- Takes 4 N m of braking torque from a sliding disc into a motor shaft, at up to 2,800 rpm.
- Shaft: 13.96 mm, with a key 5 wide and 10 long, 2 mm proud. A 15 mm shoulder locates one end of the part and a circlip the other, 13 mm apart.
- Disc: 7 mm thick when new, starting 2 mm from the shoulder. It has a hexagon hole 24.3 mm across flats with 1 mm corner radii, and must slide freely as it wears.
- Beyond the disc, a plate that doesn't turn, with a 28.5 mm hole, surrounds the end of the part.
- Dry lining dust. Yearly need: 3,000.

A hexagon hole in the disc suggests hexagon bar, which arrives with its six driving faces finished. I saw bright C45 bar of 24 mm across flats, leaving 0.3 mm for the disc to slide, and turn it to 13 mm between shoulder and circlip.

The bar's own corners measure 27.7 mm. In a 28.5 mm hole that leaves 0.4 mm a side, and they would almost touch the disc's rounded corners. Turning them to 26.5 mm gives 1 mm to the plate. Both ends are chamfered, so the disc finds its way on.

The bore is 14 mm, a sliding fit that lets the hub come off by hand. The key carries the torque: 4 N m at 7 mm is 571 N, on 5 × 2 mm of straight key side, or 57 MPa. The keyway is broached right through and leaves 2.7 mm of steel to the flats.

The part in CadQuery (millimetres):

```python
"""Brake hub."""

import math

import cadquery as cq

LEAD_IN = 0.5
BRAKE_KEY = (5, 5, 10, 3, 2.3)
HUB_AF = 24
HUB_L = 13
HUB_BORE = 14
HUB_CORNER_D = 26.5


def half_section(points):
    """Half a section through (radius, z) points, to revolve about z."""
    return cq.Workplane("XZ").polyline(points).close()


def keyway(key, bore, length):
    """What the broach takes from a hub for a key on +x."""
    return cq.Workplane("XY").box(bore / 2 + key[4], key[0], length, centered=(False, True, False))


HUB_POINTS = [(HUB_BORE / 2 + 0.2, 0), (HUB_AF / 2 - LEAD_IN, 0), (HUB_CORNER_D / 2, 2), (HUB_CORNER_D / 2, HUB_L - 2), (HUB_AF / 2 - LEAD_IN, HUB_L), (HUB_BORE / 2, HUB_L), (HUB_BORE / 2, 0.2)]

hexagon = cq.Workplane("XY").polygon(6, HUB_AF / math.cos(math.pi / 6)).extrude(HUB_L)

hub = (
    half_section(HUB_POINTS)
    .revolve(360, (0, 0, 0), (0, 1, 0))
    .intersect(hexagon)
    .cut(keyway(BRAKE_KEY, HUB_BORE, HUB_L))
)

result = hub
```
